A gearmotor in a powered shoe has too short a shaft for its cord pulley. This hub lengthens it. All distances in mm, out from the gearbox's face.
- Shaft: 6 diameter, ending at 22, with a flat 2.5 from the axis from 8 on. The gearbox's boss ends at 6.
- Ball bearing, 10 bore, from 9 to 14. It is pressed on from the motor's end, on the bench.
- A fixed guide with a 17.2 bore surrounds the hub from 14 to 20. It is fitted later.
- Pulley web, 3 thick, from 26 to 29, with an oblong hole of 11 x 7. An M4 screw and a 12 mm washer hold it.
- Torque: 1.5 N m, peak 2.5, both ways. Cord pull: up to 150 N at 27.5.
- The pulley must come off without disturbing the bearing.
- 30 a year.

The bearing seat and the shaft's bore must run true to each other, so both are turned and reamed in one chucking. Around a 6 mm shaft the 10 mm bearing leaves a wall of only 2 mm, so the hub is 7075-T6.

The seat measures 10.01 mm, a light press fit. A 12.4 mm shoulder at 14 stops the bearing and touches only its inner ring. Beyond it the collar is 16 mm, which turns freely in the guide and gives the M4 set screw 5 mm of thread.

That screw bears on the shaft's flat, which is 3.3 mm wide. At 2.5 N m its edge sees at least 2,500 / 1.66 = 1,500 N, so this is the joint to test first.

The pulley is driven by an oblong tenon of 10.9 x 6.9 mm, not by friction. The tenon is 2.8 mm long, 0.2 short of the web, so the washer clamps the pulley and not the tenon. The 6 mm bore ends at 23, which leaves metal for the M4 thread.

The model, in FreeCAD:

```python
"""Pulley hub."""

from math import radians, tan
import FreeCAD as App
import Part
from FreeCAD import Vector

SHAFT_D = 6
NOSE_END = 14
BEARING_BORE = 10
LEAD_IN = 0.4
PULLEY_FRONT = 22
PULLEY_WIDTH = 11
CORD_PLANE = PULLEY_FRONT + PULLEY_WIDTH / 2
WEB = 3
WEB_FRONT, WEB_BACK = CORD_PLANE - WEB / 2, CORD_PLANE + WEB / 2
HUB_START, HUB_PRESS, SHOULDER_D, COLLAR_START, COLLAR_D, HUB_FLOOR = 7, 0.01, 12.4, 15, 16, 23
TENON, TENON_PLAY, TENON_END = (11, 7), 0.1, WEB_BACK - 0.2
SET_SCREW_AT = 18.5
SET_SCREW_D = 4
HUB_SCREW_D = 4


def profile(corners):
    """The face inside a list of corners."""
    points = [Vector(x, 0, z) for x, z in corners]
    return Part.Face(Part.makePolygon(points + points[:1]))


def tenon(play=0.0, z=0.0):
    r = (TENON[1] - play) / 2
    x = (TENON[0] - play) / 2 - r
    return Part.Face(Part.Wire([
        Part.LineSegment(Vector(-x, -r, z), Vector(x, -r, z)).toShape(),
        Part.Arc(Vector(x, -r, z), Vector(x + r, 0, z), Vector(x, r, z)).toShape(),
        Part.LineSegment(Vector(x, r, z), Vector(-x, r, z)).toShape(),
        Part.Arc(Vector(-x, r, z), Vector(-x - r, 0, z), Vector(-x, -r, z)).toShape(),
    ]))


bore, seat = SHAFT_D / 2, (BEARING_BORE + HUB_PRESS) / 2
hub = profile([(bore, HUB_START), (seat - LEAD_IN, HUB_START), (seat, HUB_START + LEAD_IN), (seat, NOSE_END), (SHOULDER_D / 2, NOSE_END), (SHOULDER_D / 2, COLLAR_START),
               (COLLAR_D / 2, COLLAR_START), (COLLAR_D / 2, WEB_FRONT), (0, WEB_FRONT), (0, HUB_FLOOR + bore * tan(radians(20))), (bore, HUB_FLOOR)])
hub = hub.revolve(Vector(0, 0, 0), Vector(0, 0, 1), 360)
hub = hub.fuse(tenon(TENON_PLAY, WEB_FRONT).extrude(Vector(0, 0, TENON_END - WEB_FRONT))).removeSplitter()
hub = hub.cut(Part.makeCylinder(HUB_SCREW_D / 2, WEB_BACK - HUB_START, Vector(0, 0, HUB_START)))
hub = hub.cut(Part.makeCylinder(SET_SCREW_D / 2, COLLAR_D, Vector(0, 0, SET_SCREW_AT), Vector(0, 1, 0)))

result = hub.removeSplitter()
Part.show(result)
```
